We need the table that closes a coater's stand and lies under its vacuum chamber. Datum: stand centre, x right, y back. The frame is 1088 x 780 outside; its upper rails, 40 wide with nut slots for M6, run along x ±524 and y ±370. Two more at x -246 and -26 carry the 130 kg chamber and lock, bolted by M8 at y ±150.

These pass through:
- pump flange, 165 across, at (-136, 0)
- air cylinder, 52 x 176, at (165, 0); it shifts 6 along x in assembly
- earth stud and lug at (-136, -190)
- bundles 50 across, 346 from (-136, 0), at 60°, 120°, 240° and 300°, and one 40 across at 180°, beside the rail
- a bundle 62 across at (300, 250)
- a mains plug, 25 x 17, at (482, -228)

A display arm with a 98 mm wide foot bolts on by M8 at (457, -329) and (457, -265) and tips it with 40 N·m. The top gets wiped down. Thirty a year.

The rails carry the chamber, so the sheet is only clamped between them and the chamber's foot. Its hardest job is the display arm, which stands on unsupported sheet. Its screws are 47 from the side rail but 463 from the next rail inward, so nearly all of the 40 N·m can go to the inner side of the foot: 6 x 40,000 / (98 x 5²) = 98 MPa in 5 mm aluminium 5052-H32, about half its yield strength of 193 MPa.

Five millimetres also takes the sunk heads of eight M6 screws, which are 3.7 deep, so the top wipes clean. They sit over the rail slots at (±524, ±250) and (±410, ±370).

The outline is 1084 x 776, 2 inside the frame all round. The pump gets a 176 hole. The cylinder's opening is 68 x 196, which leaves 8 along x for the 6 mm shift. Bundles get holes of 56 and 70, the plug one of 36, and the earth lug one of 50. The hole at 180° reaches 6 over the side rail, which leaves 50 for its bundle of 40.

A laser cuts outline and openings without tooling; the countersunk screw holes are drilled. The laser leaves sharp edges where hands wipe and where hoses and a mains lead pass, so outline and openings are broken by 0.3 on both faces before coating. Powder coat stands up to wiping.

CAD program (FreeCAD, mm):

```python
"""Table top."""

import FreeCAD as App
import Part
from FreeCAD import Vector
from math import cos, radians, sin


def polar(radius, angle):
    return (radius * cos(radians(angle)), radius * sin(radians(angle)))


def circle_of(diameter, count, start=0):
    return [polar(diameter / 2, start + k * 360 / count) for k in range(count)]


def corners(x, y):
    return [(-x, -y), (x, -y), (x, y), (-x, y)]


def shifted(points, x, y):
    return [(u + x, v + y) for u, v in points]


CLEAR = {2.5: 2.9, 3: 3.4, 4: 4.5, 5: 5.5, 6: 6.6, 8: 9}
EDGE_BREAK = 0.3  # on outline and openings, both faces, before coating
BAR = 40
BAY_W = 484
RAIL_Y = 700
RAIL_X = 2 * BAY_W + BAR
POST_X, POST_Y = (RAIL_X + BAR) / 2, (RAIL_Y + BAR) / 2
SIDE, FRONT = POST_X + BAR / 2, -POST_Y - BAR / 2
TABLE_T, TABLE_INSET = 5, 2
TABLE_SCREWS = corners(POST_X, 250) + corners(410, POST_Y)
CABLE_HOLE_D, CABLE_HOLE_R = 56, 346
LOCK_HOLE, DISPLAY_HOLE = (300, 250), (482, -228)  # for hoses and leads
BEARER_X = 110  # the chamber's two cross rails, from its axis
AXIS_X = -136
APOTHEM = 263
FOOT_SCREWS = corners(BEARER_X, 150)
EARTH_AT = (0, -190)  # the chamber's earth screw, under the bottom plate
LOCK_X = AXIS_X + APOTHEM
GATE_SEAT = 21
GATE_BACK = 55
GATE_X = (GATE_SEAT + GATE_BACK) / 2
CYLINDER_W = 176
ARM_FOOT = (447, -287)
ARM_FOOT_SCREWS = [(10, -42), (10, 22)]


def bore(d, z0, z1, at):
    return [Part.makeCylinder(d / 2, abs(z1 - z0), Vector(x, y, min(z0, z1))) for x, y in at]


def countersunk(size, z0, z1, at):
    """Clearance holes for ISO 10642 screws whose heads lie flush at z0."""
    heads = [
        Part.makeCone(1.12 * size, size / 2, 0.62 * size, Vector(x, y, z0), Vector(0, 0, z1 - z0))
        for x, y in at
    ]
    return bore(CLEAR[size], z0, z1, at) + heads


def oblong(w, h, r, z0, z1, at=(0, 0)):
    """Block centred on at, with its upright edges rounded."""
    x, y = at
    block = Part.makeBox(w, h, z1 - z0, Vector(x - w / 2, y - h / 2, z0))
    upright = [e for e in block.Edges if e.BoundBox.ZLength > (z1 - z0) / 2]
    return block.makeFillet(r, upright)


top = oblong(2 * (SIDE - TABLE_INSET), -2 * (FRONT + TABLE_INSET), 4, 0, TABLE_T)
top = top.cut(bore(CABLE_HOLE_D, 0, TABLE_T, shifted(circle_of(2 * CABLE_HOLE_R, 6)[1:], AXIS_X, 0)))
top = top.cut(bore(CABLE_HOLE_D + 14, 0, TABLE_T, [LOCK_HOLE]))
top = top.cut(bore(36, 0, TABLE_T, [DISPLAY_HOLE]))
top = top.cut(bore(176, 0, TABLE_T, [(AXIS_X, 0)]))  # for the turbo
top = top.cut(bore(50, 0, TABLE_T, shifted([EARTH_AT], AXIS_X, 0)))  # for the earth lead
top = top.cut(oblong(68, CYLINDER_W + 20, 3, 0, TABLE_T, (LOCK_X + GATE_X, 0)))
rims = [e for e in top.Edges if e.BoundBox.ZLength < TABLE_T / 2]
top = top.makeChamfer(EDGE_BREAK, rims)  # before the screw holes, which stay covered
top = top.cut(bore(CLEAR[8], 0, TABLE_T, shifted(FOOT_SCREWS, AXIS_X, 0) + shifted(ARM_FOOT_SCREWS, *ARM_FOOT)))
top = top.cut(countersunk(6, TABLE_T, 0, TABLE_SCREWS))

result = top
Part.show(result)
```
